- Top plate of a robot gripper: it joins the robot's changer plate and is the lid of the wiring space below.
- Datum: gripper axis; heights from the seam with the changer plate, downward.
- Above: a register of 31.95, 5 high, with a flat 14.475 from the axis at 165°, whose corners are rounded to a radius of 5.
- Two clamps at +y and -y, 17.9 wide, reaching 7.8 below the seam. Each presses on a 45° slope that starts 23.5 from the axis, 4 below the seam, and runs inward. Force between the plates: about 1,100 N a clamp.
- M5 clamp bolts lie on the seam along y, each inside a spring of 6.6 diameter.
- Below: an aluminium housing, 63 across, with M4 threads at (±25, ±10) for low-head M4 x 10 screws (head 7 x 2.8), and 3 mm dowels at (19, -6) and (14, 21) standing 3 up.
- An operator offers the gripper up by hand. 1,500 a year.

Thickness follows from the clamps: they reach 7.8 mm down, so 8 mm keeps them off the housing. The outside is turned from 6061-T6 bar. The 32 mm recess is milled, as turning would cut away its flat, which stands 1.5 mm inside the circle. The recess is 5.5 mm deep for a 5 mm register, so the plates meet at the seam and not at its floor. Its milled flat lets the gripper on one way round only.

The two notches are 18 mm wide and leave lips with 45° slopes, which run out through the underside. A 0.6 mm chamfer round each notch's mouth helps a gripper that is offered up slightly turned.

Each M4 head is sunk so that the screw clamps 4.8 mm of plate, 1.2 times its diameter, which helps it keep its preload. The heads then lie 0.4 mm below the seam. A trough, 3.5 mm deep with sloping sides, clears the clamp bolts and their springs.

The model, in CadQuery:

```python
"""Tool plate. Heights count upward from its underside, z = 0; the seam with the changer plate is at z = 8."""

import math
import cadquery as cq

PLATE_H = 8
HOUSING_D = 63
SEAM, LEAD_IN = 0.4, 0.3  # chamfers at the seams, and at the dowel holes
PLATE_SCREW_GRIP = 4.8
TOOL_SCREW_X, TOOL_SCREW_Y = 25, 10
RECESS_D = 32
RECESS_DEPTH = 5.5
KEY_FLAT_R, KEY_FLAT_ANGLE, KEY_FLAT_BLEND = 14.5, 165, 5
NOTCH_W, NOSE_Y, NOSE_H = 18, 23.5, 4  # the lips behind the clamps
SLOPE_END_Y = NOSE_Y - (PLATE_H - NOSE_H)
NOTCH_LEAD_IN = 0.6
SPRING_WAY_D = 7
TROUGH_FLOOR_W = 3
M4_HEAD_SEAT = 7.5
M4_CLEAR = 4.5
DOWEL_D, DOWEL_L = 3, 6
TOOL_DOWELS = ((19, -6), (14, 21))
OUT = 40  # a length that runs clear of any piece


def register_recess():
    """The tool plate's recess with its flat, drawn with the flat across local x."""
    r = RECESS_D / 2
    blend_x = KEY_FLAT_R - KEY_FLAT_BLEND
    blend_y = math.sqrt((r - KEY_FLAT_BLEND) ** 2 - blend_x**2)
    k = r / (r - KEY_FLAT_BLEND)  # from a blend's centre out to its end on the circle
    return (
        cq.Workplane("XY", origin=(0, 0, PLATE_H))
        .transformed(rotate=(0, 0, KEY_FLAT_ANGLE))
        .moveTo(KEY_FLAT_R, -blend_y)
        .lineTo(KEY_FLAT_R, blend_y)
        .tangentArcPoint((k * blend_x, k * blend_y), relative=False)
        .threePointArc((-r, 0), (k * blend_x, -k * blend_y))
        .tangentArcPoint((KEY_FLAT_R, -blend_y), relative=False)
        .close()
        .extrude(-RECESS_DEPTH)
    )


def clamp_notch(s):
    """A notch that leaves a lip with a 45 degree slope at the seam. The slope runs out through the far face"""
    side = ((OUT, 0), (NOSE_Y, 0), (NOSE_Y, NOSE_H), (SLOPE_END_Y, PLATE_H), (OUT, PLATE_H))
    return (
        cq.Workplane("YZ")
        .polyline([(s * y, PLATE_H - z) for y, z in side])
        .close()
        .extrude(NOTCH_W / 2, both=True)
    )


def notch_mouth(s):
    """Lead-in round the mouth of a notch"""
    return (
        cq.Workplane("XY", origin=(0, s * (NOSE_Y - NOTCH_LEAD_IN + OUT / 2), PLATE_H))
        .rect(NOTCH_W + 2 * NOTCH_LEAD_IN, OUT)
        .workplane(offset=-NOTCH_LEAD_IN)
        .rect(NOTCH_W, OUT - 2 * NOTCH_LEAD_IN)
        .loft(ruled=True)
    )


plate = cq.Workplane("XY").circle(HOUSING_D / 2).extrude(PLATE_H).faces("|Z").edges().chamfer(SEAM)

recess_edge = cq.selectors.BoxSelector(
    (-RECESS_D / 2 - 1, -RECESS_D / 2 - 1, PLATE_H - 0.1),
    (RECESS_D / 2 + 1, RECESS_D / 2 + 1, PLATE_H + 0.1),
    boundingbox=True,
)
plate = plate.cut(register_recess()).edges(recess_edge).chamfer(SEAM)

for s in (-1, 1):
    plate = plate.cut(clamp_notch(s)).cut(notch_mouth(s))

# Troughs for the clamp bolts and their springs
floor, depth = TROUGH_FLOOR_W / 2, SPRING_WAY_D / 2
troughs = (
    cq.Workplane("XZ")
    .polyline([(-floor, PLATE_H - depth), (floor, PLATE_H - depth), (floor + depth, PLATE_H), (-floor - depth, PLATE_H)])
    .close()
    .extrude(OUT, both=True)
)
plate = plate.cut(troughs)

# Tool screws, with seats for their heads
plate = (
    plate.copyWorkplane(cq.Workplane("XY", origin=(0, 0, PLATE_H)))
    .rarray(2 * TOOL_SCREW_X, 2 * TOOL_SCREW_Y, 2, 2)
    .cboreHole(M4_CLEAR, M4_HEAD_SEAT, PLATE_H - PLATE_SCREW_GRIP)
)

# Dowel holes, with clearance in the piece that lifts off
plate = (
    plate.copyWorkplane(cq.Workplane("XY"))
    .pushPoints(TOOL_DOWELS)
    .circle((DOWEL_D + 0.1) / 2)
    .cutBlind(DOWEL_L / 2 + 0.5)
    .faces("<Z")
    .edges(cq.selectors.RadiusNthSelector(0))
    .chamfer(LEAD_IN)
)

result = plate
```
